Needed: a finger-turned screw that pivots and clamps the hinge behind a desk lamp's head.
- Going inward from the face under its head, it passes two disc springs (12 mm across, 5.2 mm hole, 1.2 mm together when flat) and then a fork 15 mm thick. The fork's near cheek has a 5.1 mm hole, and its far cheek, the last 4.45 mm, is tapped M5 in brass. The tongue between them has a 5.1 mm hole.
- The end must not stand out of the fork.
- The hinge needs at least 250 N of clamping. Finger and thumb should not have to push harder than 40 N each, and the thread and springs are greased.
- There is a loose cord nearby, so nothing on it should snag.
- 1,000 a year, dark finish, dry rooms.

With grease at a friction of 0.12, an M5 screw on a small shoulder turns 0.3 N m into about 360 N. On a 14 mm knob that takes 21 N from finger and thumb, so a plain round knob is enough and leaves no arms to catch the cord.

The knob is 5 mm thick and knurled, with 0.5 mm chamfers. It stands on a shoulder 8 mm across and 1.5 mm high. The shoulder keeps the rubbing radius small and holds the knurl off the springs.

The shank is 16 mm long, against 16.2 mm of flat springs and fork, so it stays just inside the far face with about 4 mm in the tapped cheek.

The whole screw is turned from one bar of free-cutting steel 11SMnPb30 and phosphated dark.

CAD program (FreeCAD, mm):

```python
"""Knob screw."""

import FreeCAD as App
import Part
from FreeCAD import Vector

M5 = (5, 0.8, 4.2)
EDGE = 0.5
SHANK_L = 16
THRUST_D = 8
THRUST_H = 1.5
KNOB_D, KNOB_H = 14, 6.5


def rod(d, z0, z1):
    """A cylinder on the axis."""
    return Part.makeCylinder(d / 2, z1 - z0, Vector(0, 0, z0))


def rims(solid):
    """The circular edges, from the lowest up."""
    circles = [e for e in solid.Edges if isinstance(e.Curve, Part.Circle)]
    return sorted(circles, key=lambda e: e.Curve.Center.z)


shank = rod(M5[0], -SHANK_L, 0)
shank = shank.makeChamfer(EDGE, rims(shank)[:1])
thrust = rod(THRUST_D, 0, THRUST_H)
knob = rod(KNOB_D, THRUST_H, KNOB_H)
knob = knob.makeChamfer(EDGE, rims(knob))  # knurled

result = shank.fuse(thrust).fuse(knob).removeSplitter()
Part.show(result)
```
